Customers open this cover to reach the right-hand electronics bay of a research drone. It also carries that side's antennas. Positions are from the middle of the bay's round opening, x away from the body's centre, y to the rear.

- Opening: 152 mm across. A foam ring of 160 to 166 mm diameter lies round it and must be pressed evenly.
- Six standoffs with M3 threads, their tops level and 1 mm below the top of the unpressed foam, at (±81, ±42) and (0, ±95).
- A mast's foot has its face at x = -90.
- Satellite antenna, 42 mm across, at (61, 0). Folding antennas at (-9, 26), (-43, 30) and (-59, 34). Together they weigh 78 g.
- Each antenna has a 1/4-36 stud, 11 mm long. Nut and lead need 9 mm of it under the cover.
- Dry weather, 0 to 40 °C; 50 a year.

A flat plate can do all of this, so it is routed from phenolic laminate in one setting, without tooling. The studs decide the thickness: 11 mm less the 9 mm for nut and lead leaves 2 mm.

The outline is a circle of 202 mm, which takes in the foam ring and the screws outside it. Flats at ±88 mm cut it to 176 mm wide, and the inner one clears the mast's foot by 2 mm. Corners where flat and arc meet are rounded to 12 mm.

Six 3.2 mm holes match the standoffs and spread the pressure round the foam. The four antenna holes are 6.5 mm, a close fit for the studs. Nothing stands up from the sheet, so the antennas seat directly on it.

The part in OpenSCAD (millimetres):

```openscad
// Right lid.

$fn = 96;

M3_CLEAR = 3.2;
BAY_X = 115;
LID_R = 101;
LID_FLAT = 88;
LID_T = 2;
LID_CORNER = 12;
LID_POSTS = [[81, 42], [81, -42], [-81, 42], [-81, -42], [0, 95], [0, -95]];
SMA_HOLE = 6.5;  // coaxial bulkhead, 1/4-36
GNSS_X = 176;
RODS = [[106, 26], [72, 30], [56, 34]];  // place
eps = 0.01;

bulkheads = [[GNSS_X, 0], each RODS];

// Holes through the lid at each point.
module bore(points, d) {
    for (p = points)
        translate([p[0], p[1], -eps])
            cylinder(d = d, h = LID_T + 2 * eps);
}

module outline() {
    offset(r = LID_CORNER)
        offset(delta = -LID_CORNER)
            intersection() {
                circle(r = LID_R, $fn = 360);
                square([2 * LID_FLAT, 3 * LID_R], center = true);
            }
}

difference() {
    linear_extrude(height = LID_T)
        outline();
    bore(LID_POSTS, M3_CLEAR);
    translate([-BAY_X, 0, 0])
        bore(bulkheads, SMA_HOLE);
}
```
